Forty-eight a year of this one: the upper half of a crawler's adjustable knee.

Datum: the end of the upper leg and its inner face. Measure y down the leg past its end, and depth inward from that face. The leg is a 3 mm channel, 52 mm wide inside at its end. Two M6 screws come through it from outside at y = −42 and −14, on the centre line. Nobody can hold a nut inside. A foam pad ends at y = −62.

The lower leg is a channel with 50.4 mm between its flanges. It straddles your piece and turns on an M8 bolt at y = 15, depth 20. A second M8 bolt at y = 46.9, depth 17.2, locks the angle. Each bolt is tightened to 10 kN, with a spacer tube inside your piece.

A hard landing puts 63 Nm on the knee. The bracket lives outdoors.

The piece must bolt flat to the leg, reach past its end, and offer two parallel faces for the lower leg to grip. A folded U does all three: 3 mm 5052-H32, laser-cut, bent twice and powder coated.

It is 50 mm wide, so it drops between the upper leg's flanges with 1 mm a side, and the lower leg has 0.2 mm a side to close up when the bolts are drawn tight. The web is 56 mm long and stops 6 mm short of the pad. Its 8.7 mm holes take clinch nuts M6, so the screws go in from outside alone.

The cheeks run 60 mm past the leg's end. At the knee bolt's holes they are about 26 mm deep, and 63 Nm gives 63,000 / 620 mm³ = 102 MPa, well under the sheet's yield of about 190. The two bolt holes are 8.3 mm. They are drilled square across both cheeks, so the bolts stand straight.

The part in OpenSCAD (millimetres):

```openscad
// Knee bracket. Draws its z = 0 on the upper leg's inner face, with depth toward -z.
// y runs up the leg, whose end is at y = -290. KNEE_IN counts from the leg's outer face.

$fn = 96;

CLINCH_HOLE = 8.7;  // M6
SHEET = 3;
LEG_L = 290;
KNEE_W = 50;
KNEE_AT = 305;
KNEE_IN = 23;
KNEE_SCREWS = [-248, -276];
KNEE_SET = 5;
LOCK_R = 32;
LOCK = [-KNEE_AT - LOCK_R * cos(KNEE_SET), -KNEE_IN + LOCK_R * sin(KNEE_SET)];
eps = 0.1;

half = KNEE_W / 2 - 2 * SHEET;
y0 = KNEE_SCREWS[0] + 14;
y1 = -LEG_L;
web = y0 - y1;

// (along the edge, depth, corner radius)
cheek = [
    [0, 2 * SHEET, 0],
    [web + 60, 2 * SHEET, 8],
    [web + 60, 30, 10],
    [web - 10, 33, 20],
    [0, 20, 3]
];

function heading(a, b) = atan2(b[1] - a[1], b[0] - a[0]);

// The arc that rounds corner p between its neighbours a and b.
function corner(a, p, b, steps = 24) =
    let (r = p[2], h = heading(a, p), turn = (heading(p, b) - h + 360) % 360,
         back = r * tan(turn / 2),
         c = [p[0] - back * cos(h) - r * sin(h), p[1] - back * sin(h) + r * cos(h)])
    r == 0 ? [[p[0], p[1]]]
           : [for (i = [0:steps]) c + r * [sin(h + turn * i / steps), -cos(h + turn * i / steps)]];

// A closed convex outline, counterclockwise; the third number is that corner's radius.
module outline(points) {
    n = len(points);
    polygon([for (i = [0:n - 1])
        each corner(points[(i + n - 1) % n], points[i], points[(i + 1) % n])]);
}

module channel(r) {
    hull()
        for (x = [-half, half], z = [-2 * SHEET, -6 * SHEET])
            translate([x, z]) circle(r);
}

// The web with its two square bends, of inside radius SHEET, and the roots of the flanges.
module folded_web() {
    translate([0, y0, 0]) rotate([90, 0, 0]) linear_extrude(web)
        intersection() {
            difference() {
                channel(2 * SHEET);
                channel(SHEET);
            }
            translate([-KNEE_W / 2 - eps, -3 * SHEET])
                square([KNEE_W + 2 * eps, 3 * SHEET + eps]);
        }
}

module flange(x) {
    translate([x, y0, 0]) rotate([90, 0, 90]) rotate([0, 0, 180])
        linear_extrude(SHEET) outline(cheek);
}

difference() {
    union() {
        folded_web();
        flange(-KNEE_W / 2);
        flange(KNEE_W / 2 - SHEET);
    }
    for (y = KNEE_SCREWS)
        translate([0, y, -SHEET - eps])
            cylinder(d = CLINCH_HOLE, h = SHEET + 2 * eps);
    for (p = [[-KNEE_AT, -KNEE_IN], LOCK])
        translate([-KNEE_W / 2 - eps, p[0], p[1] + SHEET]) rotate([0, 90, 0])
            cylinder(d = 8.3, h = KNEE_W + 2 * eps);
}
```
